- Carries and drives one wheel of a combat robot.
- All positions are in mm from the robot's middle, going outward.
- Bearing inner rings, 19.05 bore: 2.7 to 33.7 and 87.7 to 118.7. They bear at about 21 and 106.
- Chain sprocket, 19.05 bore: 63.9 to 87.7, against the outer ring. Its 3/16 in key is 17 long and can only go in from the inboard side, with the sprocket in place.
- Wheel hub, 19.05 bore with a 3/16 in keyway: 126 to 170, clamped from outside by a 3/4-16 UNF collar whose thread starts at 164.
- Wheel's middle: 153.
- Loads: 24 N m of torque; 2,600 N across the wheel in a landing.
- The crate limits the end to 205.
- Two a year.

At the outer bearing a landing bends the axle with 2,600 N x 47 mm = 122 N m. On 19 mm that is 181 MPa, so I use C45, turned from bar.

A 27 mm shoulder from 118.7 to 126 separates bearing and hub. The collar draws the hub hard against it, so the wheel can't work loose on its key. The thread runs from 163 to 185, behind a relief.

The sprocket only needs keeping on, so an E-clip in a 15 mm groove at 62 to 63.6 does it. Half the bending moment is left there, which on the thinner core gives about the same stress as at the bearing. Torque doesn't reach that far in.

The inner keyseat runs from 45 to 86, longer than its key: the key is laid in beside the sprocket and slid under it. The outer one, 131 to 156, lies within the hub.

CAD program (build123d, mm):

```python
"""Half axle. z is the distance from the robot's middle; the keyseats face +x."""

from build123d import *

HALF_W = 127
ANGLE_T = 3
SIDE_T = 3
POST_Y = HALF_W - ANGLE_T
INSIDE_Y = POST_Y - SIDE_T
AXLE_D = 19.05
AXLE_PLAY = 0.04
AXLE_FROM = 4
AXLE_TO = 185
AXLE_THREAD_Y = 163
KEY = 4.76
KEYSEAT_R = 6.85
AXLE_GROOVE_D, AXLE_GROOVE_W, END_PLAY = 15, 1.55, 0.3  # for a DIN 6799 clip
SHOULDER_D = 27
KEYSEATS = [(45, 86), (131, 156)]
BEARING_RING = (2.3, 33.3)
SHOULDER_Y, HUB_FROM = INSIDE_Y - BEARING_RING[0], 126
TOOTH_W = 4.3
CHAIN_Y = 66
SPROCKET_FACE = CHAIN_Y - TOOTH_W / 2


def spin(profile):
    """A half section of (radius, z) corners, revolved about z."""
    with BuildSketch(Plane.XZ) as half:
        Polygon(*profile, align=None)
    revolve(half.sketch, Axis.Z)


def half_axle_profile():
    """The collar, at 60 N m, draws the hub against the shoulder, which also stops on the outer bearing. The clip only keeps the sprocket on."""
    r, relief, groove, flank, shoulder = (AXLE_D - AXLE_PLAY) / 2, AXLE_D / 2 - 1.2, AXLE_GROOVE_D / 2, SPROCKET_FACE - END_PLAY, SHOULDER_D / 2
    return [(0, AXLE_FROM), (r - 1, AXLE_FROM), (r, AXLE_FROM + 1), (r, flank - AXLE_GROOVE_W), (groove, flank - AXLE_GROOVE_W), (groove, flank), (r, flank),
            (r, SHOULDER_Y), (shoulder, SHOULDER_Y), (shoulder, HUB_FROM), (r, HUB_FROM),
            (r, AXLE_THREAD_Y - 3.5), (relief, AXLE_THREAD_Y - 3.5), (relief, AXLE_THREAD_Y),
            (AXLE_D / 2, AXLE_THREAD_Y), (AXLE_D / 2, AXLE_TO - 1.2), (relief, AXLE_TO), (0, AXLE_TO)]


with BuildPart() as axle:
    spin(half_axle_profile())
    with BuildSketch(Plane.YZ.offset(KEYSEAT_R)):
        for start, end in KEYSEATS:
            with Locations((0, (start + end) / 2)):
                SlotOverall(end - start, KEY, rotation=90)
    extrude(amount=KEY, mode=Mode.SUBTRACT)

result = axle.part
```
